Please design the water tank for a laboratory bath; we build 3,000 a year. It must hold at least 4.5 L with the surface 25 mm below the rim. A 130 mm vessel must go in from above and stand on a loose tray 18 mm above the floor.

Datum: tank axis x = y = 0, bench z = 0. The rim's top is at z = 198, where the cover rests.

The rim is the one-third food-pan size, 325 × 176. A plastic collar carries it on four 10 mm spacers at (±150, ±75), over a gasket 321 × 172 outside. The collar's opening is 307 × 157, corners R44.5.

A 300 W heater warms the floor from below through a flat spreader at z = 48, 96 wide, from x = −85 to 122. M4 studs hold the heater and the rim.

Loads are 60 N of water and 30 N of vessels, at up to 100 °C. It is washed monthly with mild soap, so dirt must find no seams.

No seams under hot water means drawing the tank from one sheet, and 3,000 a year pays for the dies. I use 0.8 mm stainless 304, drawn in three stages with an anneal, then trimmed and passivated.

The mouth is 302 × 152 and the depth 150, which gives about 5 L at 25 mm below the rim. The walls lean 2.5° to help the draw. At the tray's height the tank is still 140 mm wide, so the 130 mm vessel fits.

The mouth's corners have a 42 mm radius. Drawing needs large corners, and these also widen the rim where the spacers sit; along the straight sides its flat is only about 5 mm wide.

The floor's 20 mm radius is easy to wipe and leaves about 250 × 100 mm flat, enough for the spreader.

The rim's edge turns down to 3.5 mm below its top. It covers most of the gasket's edge and leads water past it. All studs can be welded underneath, so I pierce no holes.

CAD program (build123d, mm):

```python
"""Tank."""

from functools import cache
from math import radians, tan
from build123d import *

RIM_Z, RIM_L, RIM_W, RIM_CORNER, RIM_EDGE, RIM_DROP = 198, 325, 176, 12, 3, 3.5
MOUTH_L, MOUTH_W, MOUTH_CORNER, MOUTH_EDGE = 302, 152, 42, 4
TANK_T, TANK_DEPTH, TANK_TAPER, TANK_FILLET = 0.8, 150, 2.5, 20  # 5 L at 25 under the rim
TANK_Z = RIM_Z - TANK_DEPTH
DOWN = (Align.CENTER, Align.CENTER, Align.MAX)


def rounded(length, width, corner, out=0, **how):
    return RectangleRounded(length + 2 * out, width + 2 * out, corner + out, **how)


def level(part, z):
    return part.edges().filter_by(lambda e: all(abs((e @ u).Z - z) < 1e-4 for u in (0, 0.5, 1)))


@cache
def tank_form(inset):
    """All that lies under the tank's upper face, or under a face inset from it."""
    top = RIM_Z - inset
    with BuildPart() as form:
        with BuildSketch(Plane.XY.offset(top)):
            rounded(RIM_L, RIM_W, RIM_CORNER, -inset)
        extrude(amount=TANK_DEPTH + 10, dir=(0, 0, -1))
        fillet(level(form, top), RIM_EDGE - inset)
        floor = TANK_Z + TANK_T - inset
        for z in (top, floor):
            with BuildSketch(Plane.XY.offset(z)):
                rounded(MOUTH_L, MOUTH_W, MOUTH_CORNER, inset - (RIM_Z - z) * tan(radians(TANK_TAPER)))
        loft(ruled=True, mode=Mode.SUBTRACT)
        fillet(level(form, floor), TANK_FILLET + inset)
        fillet(form.faces().sort_by(Axis.Z)[-1].inner_wires()[0].edges(), MOUTH_EDGE - inset)
    return form.part


with BuildPart() as tank:
    add(tank_form(0))
    add(tank_form(TANK_T), mode=Mode.SUBTRACT)
    with BuildSketch(Plane.XY.offset(RIM_Z - RIM_DROP)):  # the trim of the turned-down rim
        rounded(RIM_L, RIM_W, RIM_CORNER, 5)
        rounded(RIM_L, RIM_W, RIM_CORNER, -5, mode=Mode.SUBTRACT)
    extrude(amount=-RIM_Z, mode=Mode.SUBTRACT)
    with Locations((0, 0, TANK_Z - 1)):
        Box(RIM_L, RIM_W, TANK_Z, align=DOWN, mode=Mode.SUBTRACT)

result = tank.part
```
